- Datum: centre of the lower face, x toward the motor, z up, mm.
- Job: close a micro servo's gear train, keep it visible, support the output and mount the servo. Mass matters.
- Panel: two Ø2.0 holes at x ±12.25. Case below: 20.1 x 8.2.
- Output, x -5.95: wheel Ø7.0 up to z 6.8; bush Ø7.0, z 6.9 to 8.9, flat 3.1 from axis at 45°. It brings 34 N sideways and 78 N mm. Shaft Ø4.0 passes out; horns start at z 9.6.
- Gear D, x -1.3: wheel Ø6.9 to z 3.65, pinion Ø3.54 to z 6.6.
- Gear B, x -1.3, under gear D: Ø7.0, z 0.1 to 0.9.
- Gear A, x 2.9: Ø5.24, top z 1.9, must not lift.
- Motor, x 6.275: pinion Ø2.4 at most, to z 2.0; shaft Ø0.8 to z 3.1.
- Middle case: lips 0.5 thick and 0.5 high locate the cover from inside. Outer faces: a half ring of radius 3.55 about the output, on the side away from the motor; y ±3.55 from x 2.5 to 7.3; x 9.5 over y ±1.2.
- Pins Ø0.8: tips z 7.4 (x -1.3, 20 N) and 4.8 (x 2.9).
- Screws from below: Ø1.0, pitch 0.45, on 18.0 x 6.1, tips z 2.5.
- Least walls: 1.0 moulded, 1.5 cast.
- Yearly need: 200,000.

Ø7.0 wheels inside an 8.2 width leave 0.6 a side for wall and clearance, less than the shop can mould. I mould transparent ABS at about 1.0, then mill the gear room to 7.2 wide, leaving about 0.5 of wall.

The roof follows the gears. A Ø8.1 turret covers the output and a lower one, bored 3.7 wide, covers gear D's pinion. Both pins end in Ø0.81 sockets under small caps.

The bush seat is milled to Ø6.97 for a 0.03 press. Its flat resists the 78 N mm, and 0.5 of roof stops the bush above.

A half boss over gear A leaves 0.1 of play. A full boss would hit gear D's wheel.

The 1.0 ears carry the mounting holes. Straight Ø0.86 pilots let the screws form threads. Two of them leave only 0.2 between thread and gear room, so the screws must be driven gently.

The mould leaves the pin sockets, pilots and mounting holes solid, and they are drilled when the gear room is milled. Moulded, they would leave 0.3 of wall over the pin at x -1.3, 0.5 over the one at x 2.9, 0.5 beside the pilots' countersinks and 0.85 outside the mounting holes, all less than the 1.0 that the shop can mould. The sockets need a flat-ended cutter, as a drill's point would leave less than 0.1 over the pin at x -1.3.

The roof, too, would be moulded only 0.85 thick under its dimple. There the mould leaves 0.15 more on the inside, which the milling of the gear room then takes off.

CAD program (build123d, mm):

```python
"""Top cover."""

import math
from build123d import *

LENGTH, WIDTH, HEIGHT = 20.1, 8.2, 17.3
HIGH_SEAM = 12.8
WALL = 1.0  # the least wall that fills in the mould; only screw holes, pin sockets and the seats of gears and bush are cut thinner
THIN_WALL = 0.5  # round the gears
DRAFT, ROUND_DRAFT = 0.5, 0.6  # on flat and on round faces
CORNER_R = 0.3
EDGE_R = 0.2
SLIP = 0.05  # play on each side of lips and keys
PLAY = 0.1  # room for a moulding's scatter
OUTPUT_X = -5.95
MAIN_CENTRES, SECOND_CENTRES, MOTOR_CENTRES = 4.65, 4.2, 0.15 * (11 + 34) / 2
LONG_PIN_X = OUTPUT_X + MAIN_CENTRES
SHORT_PIN_X = LONG_PIN_X + SECOND_CENTRES
MOTOR_X = SHORT_PIN_X + MOTOR_CENTRES
EAR_SPAN, EAR_WIDTH, EAR_THICK, EAR_R, EAR_EDGE_R = 28.2, 8.0, 1.0, 4.4, 0.15
EAR_HOLE, EAR_PITCH, EAR_BLEND_R = 2.0, 24.5, 1.5
MARK_GRID, MARK_D, MARK_DEPTH = (22.0, 4.8), 1.0, 0.05  # ejector marks under the ears
TURRET_D, TURRET_TOP, TURRET_EDGE_R = 8.1, 22.2, 0.3
TURRET_HOLE = 4.4
WHEEL_ROOM, TURRET_BORE, SMALL_TURRET_BORE = WIDTH - 2 * THIN_WALL, 7.12, 3.7
SMALL_TURRET_D, SMALL_TURRET_TOP, FOOT_BLEND_R = 4.6, 20.0, 0.12
CAP_D, LONG_CAP_TOP, SHORT_CAP_TOP, CAP_EDGE_R = 2.1, 20.6, 18.2, 0.2
DIMPLE_AT, DIMPLE_D, DIMPLE_DEPTH = (1.8, 2.9), 1.6, 0.15
RIB_X, RIB_D, TOP_BOSS_R = 1.25, 1.1, 0.9
ROOM_CORNER_R = 0.8  # where ribs and bosses meet the walls
KEEPER_R, KEEPER_ARC = 1.6, 180  # half boss that keeps gear A down
SOCKET_RELIEF_D = 3.2  # carries gear D's room on to the short pin
KEY_FLAT, KEY_ANGLE, SEAT_CORNER_R = 3.1, 45, 1.6  # flat that keys the bush
THRUST_HIGH = 0.08
LIP_LEAD = 0.15
SCREW_GRID = (18.0, 6.1)  # leaves 0.5 of wall between each pilot's countersink and the outside
SCREW_D = 1.0
SCREW_PITCH = 0.45
SCREW_SHANK = 0.84
SCREW_PILOT, PILOT_DEEP = 0.86, 3.0  # without draft and wider than the shank, so that the formed plastic has room
A_FACE = 0.85
B_FACE = 0.8
WHEEL_GAP = 0.15  # between wheels that overlap
FILM, END_PLAY = 0.02, 0.1  # under each gear, and over each stack of gears
B_Z = HIGH_SEAM + THRUST_HIGH + FILM
C_Z = B_Z + B_FACE + WHEEL_GAP
A_LONG = C_Z + A_FACE - B_Z
PIN_SOCKET = 0.81  # the pins lie captive between deck and cover
LONG_PIN_Z, LONG_PIN_LONG = 11.0, 9.2
SHORT_PIN_Z, SHORT_PIN_LONG = 12.1, 5.5
BUSH_D = 7.0
BUSH_LONG = 2.0
BUSH_GRIP = 0.03
BUSH_Z = TURRET_TOP - THIN_WALL - BUSH_LONG
UP = (Align.CENTER, Align.CENTER, Align.MIN)
DOWN = (Align.CENTER, Align.CENTER, Align.MAX)


def polar(r, degrees):
    return r * math.cos(math.radians(degrees)), r * math.sin(math.radians(degrees))


def drafted(d, deep):
    """Both radii and the length of a cored hole that narrows from d."""
    return d / 2, d / 2 - deep * math.tan(math.radians(ROUND_DRAFT)), deep


def core(outline, deep):
    """The room that a drafted core leaves, from its outline on z = 0 upward."""
    with BuildPart() as room:
        extrude(outline, amount=deep, dir=(0, 0, 1))
        draft(room.faces().filter_by(Plane.XY, reverse=True), Plane.XY, DRAFT)
    return room.part


def top_edges(part):
    return part.faces().filter_by(Plane.XY).sort_by(Axis.Z)[-1].outer_wire().edges()


def sector(inner, outer, middle, arc):
    """A piece of a ring, centred on the angle middle."""
    with BuildSketch() as ring:
        with BuildLine():
            arcs = [CenterArc((0, 0), r, middle - arc / 2, arc) for r in (inner, outer)]
            for end in (0, 1):
                Line(arcs[0] @ end, arcs[1] @ end)
        make_face()
    return ring.sketch


def flatted(d, flat, angle=0, corner_r=0):
    """A circle with a flat that far from its centre, toward the given angle."""
    with BuildSketch() as outline:
        Circle(d / 2)
        with Locations(polar(flat, angle)):
            Rectangle(d, d, rotation=angle, align=(Align.MIN, Align.CENTER), mode=Mode.SUBTRACT)
        if corner_r:
            fillet(outline.vertices().filter_by(lambda v: abs(Vector(v).dot(Vector(polar(1, angle))) - flat) < 0.001), corner_r)
    return outline.sketch


def gear_room(wall):
    """The inside of the top cover at the seam: round about the output, with a half-round rib on each long wall and a boss in each far corner."""
    half = WIDTH / 2 - wall
    with BuildSketch() as room:
        with Locations((OUTPUT_X, 0)):
            Circle(half)
            Rectangle(LENGTH / 2 - wall - OUTPUT_X, 2 * half, align=(Align.MIN, Align.CENTER))
        for way in (-1, 1):
            with Locations((SCREW_GRID[0] / 2, way * SCREW_GRID[1] / 2)):
                Circle(TOP_BOSS_R + wall - THIN_WALL, mode=Mode.SUBTRACT)
            with Locations((RIB_X, way * (WHEEL_ROOM / 2 - SLIP))):
                Circle(RIB_D / 2 + wall - THIN_WALL, mode=Mode.SUBTRACT)
        fillet(room.vertices().filter_by(lambda v: v.X > 0), ROOM_CORNER_R)
    return room.sketch


def bush_seat():
    return flatted(BUSH_D - BUSH_GRIP, KEY_FLAT, KEY_ANGLE, SEAT_CORNER_R)


BETWEEN_X = (OUTPUT_X + LONG_PIN_X) / 2
CEILING, WHEEL_CEILING = HEIGHT - WALL - HIGH_SEAM, HEIGHT - THIN_WALL - HIGH_SEAM
PINION_CEILING, BUSH_FLOOR = SMALL_TURRET_TOP - THIN_WALL - HIGH_SEAM, BUSH_Z - HIGH_SEAM


def top_cover_moulding():
    roof, turret_top, small_top = HEIGHT - HIGH_SEAM, TURRET_TOP - HIGH_SEAM, SMALL_TURRET_TOP - HIGH_SEAM
    ceiling, keeper_foot, room = CEILING, B_Z + A_LONG + END_PLAY - HIGH_SEAM, core(gear_room(WALL), CEILING)
    with BuildPart() as cover:
        with BuildSketch():
            RectangleRounded(LENGTH, WIDTH, CORNER_R)
        extrude(amount=roof, taper=DRAFT)
        fillet(top_edges(cover), EDGE_R)
        # mounting ears
        with BuildPart():
            with BuildSketch() as outline:
                SlotOverall(EAR_SPAN, 2 * EAR_R)
                Rectangle(EAR_SPAN + 1, EAR_WIDTH, mode=Mode.INTERSECT)
                fillet(outline.vertices().filter_by(lambda v: abs(v.Y) > EAR_WIDTH / 4), EAR_BLEND_R)
            ears = extrude(amount=EAR_THICK)
            fillet(top_edges(ears), EAR_EDGE_R)
            with GridLocations(*MARK_GRID, 2, 2):
                Cylinder(MARK_D / 2, MARK_DEPTH, align=UP, mode=Mode.SUBTRACT)
        # turrets over the output gear and its pinion
        with BuildPart():
            with BuildSketch(Plane.XY.offset(roof - EDGE_R)):
                with Locations((OUTPUT_X, 0)):
                    Circle(TURRET_D / 2)
            turret = extrude(amount=turret_top - roof + EDGE_R, taper=ROUND_DRAFT)
            fillet(top_edges(turret), TURRET_EDGE_R)
        with BuildPart():
            with BuildSketch(Plane.XY.offset(ceiling)):
                with Locations((BETWEEN_X, 0)):
                    SlotCenterToCenter(MAIN_CENTRES, SMALL_TURRET_D)
            small_turret = extrude(amount=small_top - ceiling, taper=ROUND_DRAFT)
            fillet(top_edges(small_turret), TURRET_EDGE_R)
        # caps over the gear pins
        for x, top in ((LONG_PIN_X, LONG_CAP_TOP), (SHORT_PIN_X, SHORT_CAP_TOP)):
            with BuildPart():
                with Locations((x, 0, ceiling)):
                    cap = Cylinder(CAP_D / 2, top - HIGH_SEAM - ceiling, align=UP)
                fillet(top_edges(cap), CAP_EDGE_R)
        feet = cover.edges().filter_by_position(Axis.Z, roof - SLIP, roof + SLIP).filter_by_position(Axis.X, BETWEEN_X, MOTOR_X)
        fillet(feet.filter_by_position(Axis.Y, -SMALL_TURRET_D / 2, SMALL_TURRET_D / 2), FOOT_BLEND_R)
        with Locations((*DIMPLE_AT, roof)):
            Cone(DIMPLE_D / 2 - 2 * DIMPLE_DEPTH, DIMPLE_D / 2, DIMPLE_DEPTH, align=DOWN, mode=Mode.SUBTRACT)
        # gear room and turrets, cored to an even wall
        add(room, mode=Mode.SUBTRACT)
        # a pad under the dimple keeps the moulded roof at full thickness; the milling takes it off
        with Locations((*DIMPLE_AT, ceiling)):
            Cone(DIMPLE_D / 2, DIMPLE_D / 2 + 2 * DIMPLE_DEPTH, DIMPLE_DEPTH, align=DOWN)
        with BuildSketch(Plane.XY.offset(ceiling)):
            with Locations((BETWEEN_X, 0)):
                SlotCenterToCenter(MAIN_CENTRES, SMALL_TURRET_D - 2 * WALL - PLAY)
        extrude(amount=small_top - WALL - ceiling, mode=Mode.SUBTRACT)
        with Locations((OUTPUT_X, 0, ceiling)):
            Cone(*drafted(TURRET_D - 2 * WALL - PLAY, turret_top - WALL - ceiling), align=UP, mode=Mode.SUBTRACT)
            Hole(TURRET_HOLE / 2)
        # half boss over gear A
        with BuildSketch(Plane.XY.offset(keeper_foot)):
            with Locations((SHORT_PIN_X, 0)):
                add(sector(PIN_SOCKET / 2 + LIP_LEAD, KEEPER_R, 0, KEEPER_ARC))
        extrude(amount=ceiling - keeper_foot)
    return cover.part


moulding, room, seat = top_cover_moulding(), gear_room(THIN_WALL), bush_seat()
with BuildPart() as cover:
    add(moulding)
    # mounting holes, pin sockets and pilots, drilled in one set-up with the milling
    with GridLocations(EAR_PITCH, 0, 2, 1):
        Hole(EAR_HOLE / 2)
    # sockets for the pins' tips, each with a lead-in and a flat end
    for x, mouth, bore, tip in ((LONG_PIN_X, SMALL_TURRET_TOP - WALL - HIGH_SEAM, PINION_CEILING, LONG_PIN_Z + LONG_PIN_LONG), (SHORT_PIN_X, CEILING, WHEEL_CEILING, SHORT_PIN_Z + SHORT_PIN_LONG)):
        with Locations((x, 0, mouth)):
            Cylinder(PIN_SOCKET / 2, tip + PLAY - HIGH_SEAM - mouth, align=UP, mode=Mode.SUBTRACT)
            Cone(PIN_SOCKET / 2 + LIP_LEAD, PIN_SOCKET / 2, bore + PLAY - mouth, align=UP, mode=Mode.SUBTRACT)
    # pilot holes for the screws, countersunk one pitch deep
    with GridLocations(*SCREW_GRID, 2, 2):
        Cylinder(SCREW_PILOT / 2, PILOT_DEEP, align=UP, mode=Mode.SUBTRACT)
        Cone(SCREW_D / 2 + SLIP, SCREW_SHANK / 2, SCREW_PITCH, align=UP, mode=Mode.SUBTRACT)
    # the walls round the gears, milled to size
    with BuildSketch():
        add(room)
        with Locations((SHORT_PIN_X, 0)):
            Circle(KEEPER_R + PLAY, mode=Mode.SUBTRACT)
    extrude(amount=CEILING, mode=Mode.SUBTRACT)
    with BuildSketch():
        with Locations((BETWEEN_X, 0)):
            SlotCenterToCenter(MAIN_CENTRES, WHEEL_ROOM)
        with Locations((SHORT_PIN_X - (SOCKET_RELIEF_D + SLIP) / 2, 0)):
            Circle(SOCKET_RELIEF_D / 2)
    extrude(amount=WHEEL_CEILING, mode=Mode.SUBTRACT)
    with BuildSketch():
        with Locations((BETWEEN_X, 0)):
            SlotCenterToCenter(MAIN_CENTRES, SMALL_TURRET_BORE)
    extrude(amount=PINION_CEILING, mode=Mode.SUBTRACT)
    with Locations((OUTPUT_X, 0, 0)):
        Cylinder(TURRET_BORE / 2, BUSH_FLOOR, align=UP, mode=Mode.SUBTRACT)
    # bush seat with its key flat
    with BuildSketch(Plane.XY.offset(BUSH_FLOOR)):
        with Locations((OUTPUT_X, 0)):
            add(seat)
    extrude(amount=BUSH_LONG, mode=Mode.SUBTRACT)

result = cover.part
```
